Design the piece that takes an elbow drive's torque to the forearm link and also stops the joint. Ten a year.

Datum: the drive's flange face and axis. The flange is 25 mm across, with six M3 threads on a 20 mm circle from 0 degrees, and three 3 mm pins, 5 mm proud, on an 18 mm circle at 90, 210 and 330 degrees.

The link's face lies 6 mm from the flange. It brings six M4 screws on a 35 mm circle from 0 degrees, a 9.8 mm centre peg, and two 7.8 mm wide dogs at 90 and 270 degrees, reaching in to radius 15.6. Peg and dogs are 4 mm high. The link leaves a room 26.5 mm across and 2.5 deep for screw heads.

Around it, two opposite stops offer nylon faces between radii 22 and 31, parallel to the 0 degree diameter and 4 mm from it at the end of travel. Drive torque is 9 N m; a wearer may push 60 N m into the stops.

The stops set the material. With both fingers landing together, 60 N m puts 60 / (2 × 0.026) = 1,150 N on each. A finger 8 mm wide and 6 thick then sees about 81 MPa where it leaves the disc. Nylon would break at some 48 MPa; 6061-T6 yields near 275. Two opposite fingers also cancel the stops' side load on the drive's bearing.

The hub is milled from two sides. The cutter's rounds at the finger roots are sunk into the 43 mm disc, so the striking faces stay flat from end to end.

The M3 heads are 3 mm high and the link has room for 2.5, so a pocket 1 mm deep takes them in. It leaves a 5 mm web, the full length of the pins. Pin holes are 3.03 mm for a close fit. The M4 threads run through the whole 6 mm, and two open 8 mm slots take the dogs.

CAD program (FreeCAD, mm):

```python
"""Output hub. Takes the torque from the flange metal to metal, and hands it to the forearm link by six M4 screws and two dogs.
Both fingers meet their stops together, so that a stop puts no side load on the actuator's bearing.

The flange's face lies at Z = -1.5 and the link's at Z = -7.5, so the link is on the -Z side. The hub is drawn with its fingers at 0 degrees;
PIN_ANGLES are counted with them at FINGER_ANGLE, and come to 90, 210 and 330 degrees here."""

import FreeCAD as App
import Part
from FreeCAD import Vector
from math import cos, radians, sin, sqrt

LEAD_IN = 0.3
CLEAR = {2.5: 2.9, 3: 3.4, 4: 4.5}
FLANGE_FACE = -1.5
FLANGE_CIRCLE = 20
PIN_D = 3
PIN_CIRCLE = 18
PIN_ANGLES = (30, 150, 270)
HUB_D, HUB_BACK, HUB_BORE, HUB_SCREW_CIRCLE, HEAD_ROOM_D, FLANGE_SCREW_SEAT, PIN_PLAY = 43, -7.5, 10, 35, 26.5, -6.5, 0.03
FINGER_ANGLE, FINGER_WIDTH, FINGER_TIP_D, FINGER_RELIEF = -60, 8, 61, 5
DOG_WIDTH = 8
DOG_CIRCLE = 39
DOG_ANGLES = (90, 270)
ORIGIN = Vector(0, 0, 0)
UP = Vector(0, 0, 1)


def polar(d, angle):
    return d / 2 * cos(radians(angle)), d / 2 * sin(radians(angle))


def ring_of(d, angles):
    return [polar(d, a) for a in angles]


def rounds(places, d, z0, z1):
    """Round bosses or holes along Z."""
    return [Part.makeCylinder(d / 2, abs(z1 - z0), Vector(x, y, min(z0, z1))) for x, y in places]


def lead_ins(places, d, face, way):
    """Chamfers at the mouths of holes that run from a face along Z."""
    return [Part.makeCone(d / 2 + LEAD_IN, d / 2, LEAD_IN, Vector(x, y, face), Vector(0, 0, way)) for x, y in places]


def prism(edges):
    """A closed profile at HUB_BACK, extruded to the flange's face."""
    return Part.Face(Part.Wire(edges)).extrude(UP * (FLANGE_FACE - HUB_BACK))


def open_scallops(circle, angles, d):
    """Slots for the link's dogs, round at their inner ends and open toward the rim."""
    inner, outer, r = circle / 2, circle / 2 + d, d / 2
    a = Vector(outer, r, HUB_BACK)
    b = Vector(inner, r, HUB_BACK)
    c = Vector(inner, -r, HUB_BACK)
    e = Vector(outer, -r, HUB_BACK)
    seat = prism([
        Part.LineSegment(a, b).toShape(),
        Part.Arc(b, Vector(inner - r, 0, HUB_BACK), c).toShape(),
        Part.LineSegment(c, e).toShape(),
        Part.LineSegment(e, a).toShape(),
    ])
    return [seat.rotated(ORIGIN, UP, angle) for angle in angles]


FLANGE_HOLES = ring_of(FLANGE_CIRCLE, range(0, 360, 60))
HUB_HOLES = ring_of(HUB_SCREW_CIRCLE, range(0, 360, 60))
HUB_PINS = ring_of(PIN_CIRCLE, [a - FINGER_ANGLE for a in PIN_ANGLES])
CENTRE = [(0, 0)]


def stop_fingers():
    """Both stop fingers, as one bar across the hub with round tips."""
    r, y = FINGER_TIP_D / 2, FINGER_WIDTH / 2
    x = sqrt(r**2 - y**2)
    a = Vector(x, -y, HUB_BACK)
    b = Vector(x, y, HUB_BACK)
    c = Vector(-x, y, HUB_BACK)
    d = Vector(-x, -y, HUB_BACK)
    return prism([
        Part.Arc(a, Vector(r, 0, HUB_BACK), b).toShape(),
        Part.LineSegment(b, c).toShape(),
        Part.Arc(c, Vector(-r, 0, HUB_BACK), d).toShape(),
        Part.LineSegment(d, a).toShape(),
    ])


def hub_blank():
    """The hub's disc with its two stop fingers.
    The fingers' roots are rounded into the disc, so that their faces are flat from end to end."""
    disc = rounds(CENTRE, HUB_D, HUB_BACK, FLANGE_FACE)[0]
    y = (FINGER_WIDTH + FINGER_RELIEF) / 2
    reliefs = rounds([(HUB_D / 2, -y), (HUB_D / 2, y)], FINGER_RELIEF, HUB_BACK, FLANGE_FACE)
    reliefs += [relief.rotated(ORIGIN, UP, 180) for relief in reliefs]
    disc = disc.cut(reliefs + open_scallops(DOG_CIRCLE, DOG_ANGLES, DOG_WIDTH))
    return disc.fuse(stop_fingers()).removeSplitter()


hub = hub_blank()
hub = hub.cut(rounds(CENTRE, HEAD_ROOM_D, HUB_BACK, FLANGE_SCREW_SEAT))
hub = hub.cut(rounds(CENTRE, HUB_BORE, HUB_BACK, FLANGE_FACE))
hub = hub.cut(lead_ins(CENTRE, HUB_BORE, FLANGE_SCREW_SEAT, 1))
hub = hub.cut(rounds(HUB_PINS, PIN_D + PIN_PLAY, HUB_BACK, FLANGE_FACE))
hub = hub.cut(lead_ins(HUB_PINS, PIN_D + PIN_PLAY, FLANGE_FACE, -1))
hub = hub.cut(rounds(FLANGE_HOLES, CLEAR[3], HUB_BACK, FLANGE_FACE))
hub = hub.cut(rounds(HUB_HOLES, 4, HUB_BACK, FLANGE_FACE))

result = hub.removeSplitter()
Part.show(result)
```
